- One of two beams that tie the front and rear housings of a spraying drone together and carry its tank.
- 40,000 a year; the same part must serve left and right.
- Datum: the beam's centre, y along it, z up.
- Housings grip both ends, from y = ±150 to ±215, in pockets for a section 25 mm wide and 80 mm high. Vertical M5 bolts at y = ±162 and ±202 clamp them, each inside a 10 mm spacer sleeve put in from below.
- A crossbeam butts against the inner face at y = 135, held by two M5 screws at z = 11 and 33.
- Two M6 screws point inward at y = ±38, z = 30, from threaded inserts that need a 9 mm hole in the outer wall.
- A hose block hangs below on two 3.9 mm tapping screws at y = ±14.
- Bending: 170 N·m at mid-length. Tank: 320 N from above in a 2 g landing.
- Wet with fertiliser; weight counts.

The section is the same from end to end, so I saw it from an extruded box in 6063-T6 and drill it in a jig. Anodising protects it from fertiliser.

- A 1.5 mm wall is enough. At the M6 holes about 4.7 cm³ of section modulus is left, so 170 N·m gives 36 MPa. The beam weighs about 0.35 kg.
- Bolts would crush so thin a box. The lower wall therefore has 10.2 mm holes that let the sleeves in, and the upper wall only 5.5 mm, so each sleeve stops against it.
- For the crossbeam, the outer wall has 10 mm holes and the inner wall 5.5 mm. The screw heads pass inside and clamp a single wall.
- The crossbeam's holes are repeated at y = −135. Turned end for end, the beam fits the other side.

CAD program (FreeCAD, mm):

```python
"""Side beam."""

import FreeCAD as App
import Part
from FreeCAD import Vector

X = Vector(1, 0, 0)
Z = Vector(0, 0, 1)
BOTH = (1, -1)
CLEAR = {3: 3.4, 4: 4.5, 5: 5.5, 6: 6.6}  # ISO 273, medium
PILOT_LARGE = 3.1
RIM_Z = 506
FRAME_Y = -215
BEAM_W = 25
BEAM_H = 80
BEAM_WALL = 1.5
BEAM_BOLTS = (-162, -202)
SLEEVE_D = 10
CROSS_Y = 135
CROSS_Z = 568
CROSS_PORT = 11
KEEPER_Y = 38
KEEPER_Z = 576
SPLITTER_SCREW = 14


def rounded_bar(width, height, length, r):
    """A centred bar along Y with its long edges rounded."""
    bar = Part.makeBox(width, length, height, Vector(-width / 2, -length / 2, -height / 2))
    return bar.makeFillet(r, [e for e in bar.Edges if abs(e.Length - length) < 1e-6])


def hole(at, along, d, depth, countersink=0):
    """The cutter of a machined hole, begun 1 mm outside the surface."""
    at, r = Vector(*at), d / 2
    if not countersink:
        return Part.makeCylinder(r, depth + 1, at - along, along)
    sunk = countersink / 2
    until = sunk - r
    mouth = Part.makeCone(sunk + 1, r, until + 1, at - along, along)
    return mouth.fuse(Part.makeCylinder(r, depth - until, at + along * until, along))


BEAM_L = -2 * FRAME_Y
BEAM_HOLES = [*(hole((0, s * y, BEAM_H / 2), Z * -1, CLEAR[5], 4) for s in BOTH for y in BEAM_BOLTS),
              *(hole((0, s * y, -BEAM_H / 2), Z, SLEEVE_D + 0.2, 4) for s in BOTH for y in BEAM_BOLTS),
              *(hole((a * BEAM_W / 2, s * KEEPER_Y, KEEPER_Z - RIM_Z - BEAM_H / 2), X * -a, 9 if a > 0 else 6.2, 4) for a in BOTH for s in BOTH),
              *(hole((0, s * SPLITTER_SCREW, -BEAM_H / 2), Z, PILOT_LARGE, 4) for s in BOTH),
              *(hole((a * BEAM_W / 2, s * CROSS_Y, CROSS_Z - RIM_Z - BEAM_H / 2 + b * CROSS_PORT), X * -a, d, 4, countersink=d + 0.8)
                for a, d in zip(BOTH, (10, CLEAR[5])) for b in BOTH for s in BOTH)]

beam = rounded_bar(BEAM_W, BEAM_H, BEAM_L, 3)
beam = beam.cut(rounded_bar(BEAM_W - 2 * BEAM_WALL, BEAM_H - 2 * BEAM_WALL, BEAM_L, 3 - BEAM_WALL))
beam = beam.cut(BEAM_HOLES)

result = beam
Part.show(result)
```
